- Job: takes the side thrust between a toy car's turning wheel and its fixed chassis, at the inboard end of the wheel's hub.
- Hub: ABS, 5.2 mm across its end, with a seat 3.52 mm in diameter and 2.6 mm deep.
- Axle: 2 mm steel through the middle, turning with the wheel. Its knurl is raised to 2.2 mm and runs 0.4 mm past the hub's end, toward the chassis.
- Chassis: an ABS boss faces the hub, 1.6 mm from its end. The boss's face is a ring from 2.9 to 4.2 mm in diameter.
- Leave at least 0.5 mm of free gap to the boss.
- Side load: up to the car's own weight, 1.7 N, while turning at a few hundred rpm.
- Indoor use, no lubricant.
- 200,000 a year.

The bush turns with the wheel and rubs on an ABS boss, so it should be a different plastic that slides dry. PP does this, and injection moulding makes the small round shape in one shot.

A 5 mm flange covers the whole face of the boss. At 1.7 N on about 7 mm² the pressure is only 0.2 MPa. The flange is 0.9 mm thick, which leaves 0.7 mm of the 1.6 mm gap free.

A spigot 3.6 mm in diameter presses into the 3.52 mm seat. At 2.4 mm long it stops short of the seat's floor, so the flange lands on the hub. The bore is 1.98 mm: light on the plain rod, while the knurl bites into it. Chamfers at the bore's flange end, where the axle enters, and on the spigot's tip start the two presses straight.

The model, in CadQuery:

```python
"""Hub bush. Its flange stands on z = 0, against the hub's end, and takes the side thrust on the chassis."""

import cadquery as cq

BUSH_FLANGE_D, BUSH_FLANGE_H = 5, 0.9
BUSH_D, BUSH_L = 3.6, 2.4  # its spigot
AXLE_D = 2
AXLE_PRESS = 0.02

bore, outer = (AXLE_D - AXLE_PRESS) / 2, BUSH_D / 2
bush = (
    cq.Workplane("XZ")
    .moveTo(bore, -BUSH_L)
    .lineTo(outer - 0.3, -BUSH_L)
    .lineTo(outer, 0.3 - BUSH_L)
    .lineTo(outer, 0)
    .lineTo(BUSH_FLANGE_D / 2, 0)
    .lineTo(BUSH_FLANGE_D / 2, BUSH_FLANGE_H - 0.3)
    .tangentArcPoint((-0.3, 0.3))
    .lineTo(bore + 0.3, BUSH_FLANGE_H)
    .lineTo(bore, BUSH_FLANGE_H - 0.3)
    .close()
    .revolve(360, (0, 0, 0), (0, 1, 0))
)

result = bush
```
